Event rules say that a combat robot's spike must be covered outside the arena. We have a metal thimble that grips the spike: 17.46 mm outside, 66 mm long, open at one end, with a 2 mm vent through its closed end. What is missing is the soft body round it, which people see, grab and bump into.

It gets pushed on and pulled off by hand many times a day, in a crowded pit. The thimble must sit in it for good, flush at the open end. Air driven out by the spike has to escape, or the guard creeps off again. Two a year.

Somebody will walk into it, so the body is a block of dense foam, big enough for a hand to hold: 44 x 44 x 80 mm. Two a year do not pay for a mould, so it is sawn from sheet and milled.

A 17.5 mm hole, 66 mm deep, takes the thimble flush and leaves a thin film for glue. Beyond the thimble's closed end 14 mm of foam remains as the cushion in front of the point. A 2 mm vent runs through it in line with the thimble's own and must be kept free of glue.

The hole and its vent lie in the block's middle. That leaves at least 13.25 mm of foam all round. The edges round the open end have 4 mm chamfers, which leave 9.25 mm at the hole's mouth.

Nothing here calls for an offset, and the foam has none to spare. With the hole 10 mm off the middle, one side would keep only 3.25 mm: too little between people and metal, and it would tear with daily handling. The chamfer there would also cut 0.75 mm into the hole's mouth and bare the thimble's rim.

The model, in build123d:

```python
"""Spike guard. A block of dense foam round a thimble, pushed over the point in the pits and pulled off to fight."""

from build123d import *

BLOCK_W = 44
BLOCK_L = 80
BLOCK_CHAMFER = 4
BLOCK_BORE = 17.5  # in the block's middle, for the same foam on all four sides
THIMBLE_L = 66
VENT_D = 2  # through the ends of thimble and block, for the air that the spike drives out; kept free of glue
UP = (Align.CENTER, Align.CENTER, Align.MIN)
DOWN = (Align.CENTER, Align.CENTER, Align.MAX)


def facing(point, normal):
    return Location(Plane(point, z_dir=normal))


def bore(d, depth, mouth=0):
    """A hole down from each place, with a 90 degree mouth of that diameter."""
    Cylinder(d / 2, depth, align=DOWN, mode=Mode.SUBTRACT)
    if mouth:
        Cone(d / 2, mouth / 2, (mouth - d) / 2, align=DOWN, mode=Mode.SUBTRACT)


with BuildPart() as block:
    Box(BLOCK_W, BLOCK_W, BLOCK_L, align=UP)
    chamfer(block.edges().group_by(Axis.Z)[0], BLOCK_CHAMFER)
    with Locations(facing((0, 0, 0), (0, 0, -1))):
        bore(BLOCK_BORE, THIMBLE_L)
    with Locations((0, 0, BLOCK_L)):
        bore(VENT_D, BLOCK_L - THIMBLE_L)

result = block.part
```
